A solid rubber tyre is held between two rim halves that bolt together. This is the half nearer the robot; 40 a year are wanted.

Datum: the face where the halves meet, on the wheel's axis. Distances run inwards, towards the robot.
- The tyre's bead is 41 wide with a 76 mm bore, and should be stretched by about 2 mm. The other half supports 5.5 of that width. The bead's side has room for a lip up to 89 mm in diameter.
- The hub has a 33.9 mm boss and a 64 mm flange whose face is at 4. Five M5 bolts pass on a 54 mm circle.
- A fixed bearing housing, 38 mm in diameter, reaches in to 14. From 37 on it widens to 54 mm, and the screw heads on its foot begin at 42.
- Shocks of 270 N, torque of 6 N m, indoor floors, and in full view.

Most of the bead falls to this half: 41 − 5.5 = 35.5 mm. With a 3 mm lip to hold the tyre sideways, the rim is 38.5 mm long and stops 3.5 mm short of the housing's screw heads.

The hub and the bearing housing both have to fit inside, so the rim is a deep dish. Its inside is 71 mm in diameter, 3.5 mm clear of the hub's flange all round. The seat outside is 78 mm, which stretches the tyre's bore by 2 mm and leaves a 3.5 mm wall. The lip is 88 mm across.

The web is 4 mm thick, to fill the space between the hub's face and the joint. It has a 34 mm bore to centre on the boss, and five 5.5 mm holes.

I turn it from 6061 bar. That wastes the core as chips, but 40 a year would not repay a casting pattern, and a casting would need the same seats turned. Black anodising resists scuffs.

CAD program (CadQuery, mm):

```python
"""Inner rim."""

import math
import cadquery as cq

CLEAR = {3: 3.4, 4: 4.5, 5: 5.5, 10: 10.5}
TYRE_X = 180
BEARING_X = 155
BEARING_W = 8
SLEEVE_L = 6
OUTER_BEARING_X = BEARING_X + BEARING_W + SLEEVE_L
HUB_X = OUTER_BEARING_X + BEARING_W + SLEEVE_L
HUB_T = 8
RIM_D, RIM_SEAT_D, RIM_DISH_D, RIM_BORE, RIM_LIP, RIM_WEB, BEAD_W = 88, 78, 71, 34, 3, 4, 41
RIM_JOINT_X = HUB_X + HUB_T + RIM_WEB
INNER_RIM_L = RIM_JOINT_X - (TYRE_X - BEAD_W / 2) + RIM_LIP
RIM_PCD, RIM_BOLTS = 54, 5


def ring_of(pcd, count, start=45):
    return [(pcd / 2 * math.cos(a), pcd / 2 * math.sin(a)) for a in (math.radians(start + k * 360 / count) for k in range(count))]


def half_section(points):
    """Half the section of a round piece, as (radius, z)."""
    return cq.Workplane("XZ").polyline(points).close()


length = INNER_RIM_L

rim = (
    half_section([(RIM_BORE / 2, 0), (RIM_SEAT_D / 2, 0), (RIM_SEAT_D / 2, length - RIM_LIP), (RIM_D / 2, length - RIM_LIP), (RIM_D / 2, length),
                  (RIM_DISH_D / 2, length), (RIM_DISH_D / 2, RIM_WEB), (RIM_BORE / 2, RIM_WEB)])
    .revolve(360, (0, 0, 0), (0, 1, 0))
    .faces("<Z").edges().chamfer(0.5)
    .faces(">Z").edges().chamfer(1)
)
bolt_holes = (
    cq.Workplane("XY")
    .pushPoints(ring_of(RIM_PCD, RIM_BOLTS, 0))
    .circle(CLEAR[5] / 2)
    .extrude(length)
)

result = rim.cut(bolt_holes)
```
